- Holds down two batteries, one at each end, on a vehicle's tray. Ten a year.
- Datum: midway between the batteries, on their level tops.
- Each battery weighs 10.5 kg. Its top begins 54.5 mm from the datum and ends at 249.5 mm.
- Two upright M6 rods come up in the gap between the batteries, 30 mm either side of the datum, on the line through both batteries' middles.
- The bare poles stand near the outer ends. Their raised bases begin 210 mm from the datum and 33 mm to either side of the centre line. The bar must stay well clear of them.
- A bump may lift each battery with its own weight, 103 N.

The rods stand between the batteries, so the bar works as two cantilevers. At 340 mm long it reaches 115 mm over each battery and ends 40 mm short of the pole bases. It is 30 mm wide, so it would pass between the poles even if it slid outward.

The worst case is a battery that lifts against the very tip, 140 mm from its rod: 103 N gives 14.4 N m. The weakest section is at the 6.6 mm rod hole, where 23.4 mm of width is left. At 6 mm thick that makes 103 MPa, about half the yield strength of stainless 304. A 4 mm bar would see 231 MPa and could bend for good.

It is a flat laser-cut strip with 5 mm corner radii, so that it doesn't dig into the battery lids, and it is powder coated.

CAD program (build123d, mm):

```python
"""Battery bar."""

from functools import cache
from build123d import *

BATTERY_BAR = (30, 340, 6)
TIE_ROD_Y = 30
CLEARANCE = {2.5: 2.9, 3: 3.4, 4: 4.5, 5: 5.5, 6: 6.6, 8: 9}
CUT = Mode.SUBTRACT
SIDES = (-1, 1)


def about(half, middle=0):
    return (middle - half, middle + half)


def rect(u, v, r=0):
    with BuildSketch(mode=Mode.PRIVATE) as sketch:
        with Locations((sum(u) / 2, sum(v) / 2)):
            Rectangle(abs(u[1] - u[0]), abs(v[1] - v[0]))
        if r:
            fillet(sketch.vertices(), r)
    return sketch.sketch


def discs(d, points=((0, 0),)):
    with BuildSketch(mode=Mode.PRIVATE) as sketch:
        with Locations(*points):
            Circle(d / 2)
    return sketch.sketch


def prism(sketch, axis, span, mode=Mode.ADD):
    """Extrudes a sketch, drawn in (y, z), (x, z) or (x, y), over a span of the axis "x", "y" or "z"."""
    low, high = sorted(span)
    plane = {"x": Plane.YZ.offset(low), "y": Plane.XZ.offset(-high), "z": Plane.XY.offset(low)}[axis]
    return extrude(plane * sketch, high - low, dir=plane.z_dir, mode=mode)


def block(x, y, z, r=0, mode=Mode.ADD):
    return prism(rect(x, y, r), "z", z, mode)


@cache
def make_battery_bar():
    with BuildPart() as bar:
        block(about(BATTERY_BAR[0] / 2), about(BATTERY_BAR[1] / 2), (0, BATTERY_BAR[2]), 5)
        prism(discs(CLEARANCE[6], [(0, side * TIE_ROD_Y) for side in SIDES]), "z", (0, BATTERY_BAR[2]), CUT)
    return bar.part


result = make_battery_bar()
```
